An inductive overtravel switch on a robot's carriage must see a target before the carriage meets its end buffers. The target is fixed to the vertical inner face of a beam with a 10 mm wall; the switch's sensing side passes 15 mm from that face, is 60 mm long, has a range of 8 mm and reaches down to 185 mm above the floor. It must trip 145 mm before buffer contact and stay covered until then, at 1 m/s, among chips and coolant; two per track make 120 a year.

The switch only needs steel close enough for long enough, so a flat bar-shaped plate will do.

After tripping, the switch's leading edge travels 145 mm to buffer contact. The plate is 150 mm long, which keeps the whole switch covered with 5 mm to spare. Its 12 mm thickness brings it to 3 mm from the switch: well inside the 8 mm range, with room for the carriage's play. It is 30 mm high.

Nothing may stand out into that gap. The two M6 screws, 100 mm apart, have their heads sunk 6 mm, flush with the face. Another 6 mm stays under each head, so a 16 mm screw reaches 10 mm into the beam, its full wall.

It is laser-cut from S355, then drilled and counterbored. Zinc plating resists the coolant without a paint film that chips could scrape off.

The part in CadQuery (millimetres):

```python
"""Limit cam, drawn lying on its back: z = 0 is the beam's face, y points up, and y = 0 is 200 mm above the floor."""

import cadquery as cq

CLEAR = {3: 3.4, 4: 4.5, 5: 5.5, 6: 6.6, 8: 9, 10: 11, 12: 13.5, 16: 17.5, 20: 22}
SINK = {6: 11, 8: 15, 10: 18, 12: 20, 16: 26, 20: 33}

CAM_L = 150
CAM_W = 12
CAM_H = 30
CAM_BOLTS = [(-50, 0), (50, 0)]

result = (
    cq.Workplane("XY")
    .rect(CAM_L, CAM_H)
    .extrude(CAM_W)
    .edges("|Z")
    .fillet(4)
    .faces(">Z")
    .workplane(origin=(0, 0, CAM_W))
    .pushPoints(CAM_BOLTS)
    .cboreHole(CLEAR[6], SINK[6], 6)
)
```
